Inside a welding transformer's case, a rectifier heat sink that is live at up to 16 V must be held off the earthed steel floor, and the transformer's seat rests beside it. Measured from the case's middle, the floor is free from -127 to 135 mm in length and 81 mm to either side. It has two M3 threads for fixings, at x = -60, y = ±68. The sink covers x = -118 to -22, y = ±55, and has M4 threads in its feet at x = -98 and -42, y = ±50. The seat covers x = 8 to 104, y = ±76, and presses down with 3 kN. Four 12 mm steel tubes stand on the floor at x = 18 and 94, y = ±57. Nuts 11 mm across and 4 mm high stick up from it at x = -110 and 75, y = ±68. It gets warm, up to 85 °C. 300 a year are wanted.

One sheet under both the sink and the seat keeps them level and needs one fixing. It is phenolic laminate, which insulates, stays stiff when warm and doesn't creep noticeably at this load: 3,000 N over 96 x 152 mm is 0.2 MPa.

The pad is 232 x 160 mm and 6 mm thick. That thickness swallows the 4 mm nuts, which have 13 mm holes, and leaves depth for the sink's screws. These come from below into countersinks 12 mm wide at the underside. An M4 head, 9 mm across, therefore lies 1.5 mm above the steel floor, which is ample for 16 V.

The tubes pass through 12.2 mm holes and reach the floor, so their load stays off the laminate. Two 3.4 mm holes near the long edges fix the pad itself.

It is milled with its underside up, so that holes and countersinks are cut in one set-up.

The model, in OpenSCAD:

```openscad
// Insulating pad. Keeps the live heat sink off the floor; the screws under it lie sunk.

$fn = 96;
eps = 0.01;

// ISO 273, medium
CLEAR_M3 = 3.4;
CLEAR_M4 = 4.5;

function grid(xs, ys) = [for (x = xs, y = ys) [x, y]];
function pair(half, middle = 0) = [middle - half, middle + half];

SINK_W = 110;
SINK_LEG = 10;
SINK_SCREW_IN = 20;

BOX_FEET = grid([-110, 75], pair(68));
BOX_FOOT_D = 13;
PAD_XS = [-122, 110];
PAD_W = 160;
PAD_T = 6;
PAD_R = 5;
PAD_SCREWS = [[-60, -68], [-60, 68]];
CORE_X = 56;
TIE_SPOTS = grid(pair(38, CORE_X), pair(57));
SPACER_D = 12;
RECTIFIER_X = -70;
RECTIFIER_L = 96;
SINK_FEET = grid(pair(RECTIFIER_L / 2 - SINK_SCREW_IN, RECTIFIER_X), pair((SINK_W - SINK_LEG) / 2));
SINK_FOOT_SINK = 12;

// Through holes at spots, with 90 degree countersinks of diameter sink in the underside.
module drill(spots, d, sink = 0) {
    for (spot = spots)
        translate([spot[0], spot[1], -eps]) {
            cylinder(d = d, h = PAD_T + 2 * eps);
            if (sink > 0)
                cylinder(r1 = sink / 2 + eps, r2 = 0, h = sink / 2 + eps);
        }
}

// A rounded rectangle.
module rounded(width, height, radius) {
    offset(r = radius)
        square([width - 2 * radius, height - 2 * radius], center = true);
}

difference() {
    translate([(PAD_XS[0] + PAD_XS[1]) / 2, 0, 0])
        linear_extrude(height = PAD_T)
            rounded(PAD_XS[1] - PAD_XS[0], PAD_W, PAD_R);

    drill(SINK_FEET, CLEAR_M4, sink = SINK_FOOT_SINK);  // sink
    drill(PAD_SCREWS, CLEAR_M3);  // floor
    drill(TIE_SPOTS, SPACER_D + 0.2);  // ties
    drill(BOX_FEET, BOX_FOOT_D);  // feet
}
```
